- Bracket that holds an air-driven deburring spindle beside a steel column.
- Datum: the spindle axis, square to the column's face.
- Column: 12 mm wall that can be tapped. Its edge runs upright, 55 mm from the axis. Another machine plate begins 145 mm from the axis on the same face.
- Spindle: 104 mm flange, three M6 on an 88 circle, air hose from behind on the axis.
- Tool tip: up to 285 mm in front of the column's face. Allow 100 N sideways there.
- Speed 15,000 rpm; wet aluminium dust.
- Three per cell, so 180 a year.

The spindle hangs past the column's edge, so a flat plate lapping onto the column is the simplest bracket. It measures 180 x 120 x 12 mm and is laser-cut from aluminium, with nothing to fold.

It reaches 120 mm from the axis towards the column. That gives 65 mm of overlap and keeps 25 mm from the neighbouring plate. On the free side it ends at 60 mm, just outside the 104 mm flange.

Two M10 screws, 100 mm from the axis and 70 mm apart, hold it to the wall. A side load of 100 N at the tool makes 28.5 N m. Across the plate at the column's edge the modulus is 120 x 12² / 6 = 2,880 mm³, so the stress is about 10 MPa.

The three M6 threads are cut in the plate itself, and a 30 mm hole in the middle lets the hose in from behind.

The part in build123d (millimetres):

```python
"""Spindle plate."""

from build123d import *

HERE = [Location()]


def ring(pcd, count, z=0, start=0):
    return [Rot(0, 0, start + k * 360 / count) * Pos(pcd / 2, 0, z) for k in range(count)]


def spots(xs, ys, z=0):
    return [Pos(x, y, z) for x in xs for y in ys]


def both(v):
    return -v, v


def lifted(places, dz):
    return [p * Pos(0, 0, dz) for p in places]


CLEAR = {3: 3.4, 4: 4.5, 5: 5.5, 6: 6.6, 8: 9, 10: 11, 12: 13.5, 16: 17.5}
SPINDLE_PLATE_T = 12
SPINDLE_PLATE_BOLTS = spots([-100], both(35), SPINDLE_PLATE_T)
SPINDLE_SCREWS = ring(88, 3, SPINDLE_PLATE_T + 10)
CUT = Mode.SUBTRACT


def block(x0, x1, y0, y1, z0, z1, places=HERE, mode=Mode.ADD, r=0):
    """A block between those faces; r rounds its edges along z."""
    solid = Solid.make_box(x1 - x0, y1 - y0, z1 - z0, Plane((x0, y0, z0)))
    with Locations(*places):
        add(solid.fillet(r, solid.edges().filter_by(Axis.Z)) if r else solid, mode=mode)


def rod(d, z0, z1, places=HERE, mode=Mode.ADD):
    with Locations(*lifted(places, (z0 + z1) / 2)):
        Cylinder(d / 2, z1 - z0, mode=mode)


def drill(d, depth, places, under=0):
    """Holes that start so far under their places."""
    rod(d, -under - depth, -under, places, CUT)


with BuildPart() as piece:
    block(-120, 60, -60, 60, 0, SPINDLE_PLATE_T, r=8)
    drill(CLEAR[10], SPINDLE_PLATE_T, SPINDLE_PLATE_BOLTS)
    drill(6, SPINDLE_PLATE_T, SPINDLE_SCREWS, 10)
    rod(30, 0, SPINDLE_PLATE_T, mode=CUT)

result = piece.part
```
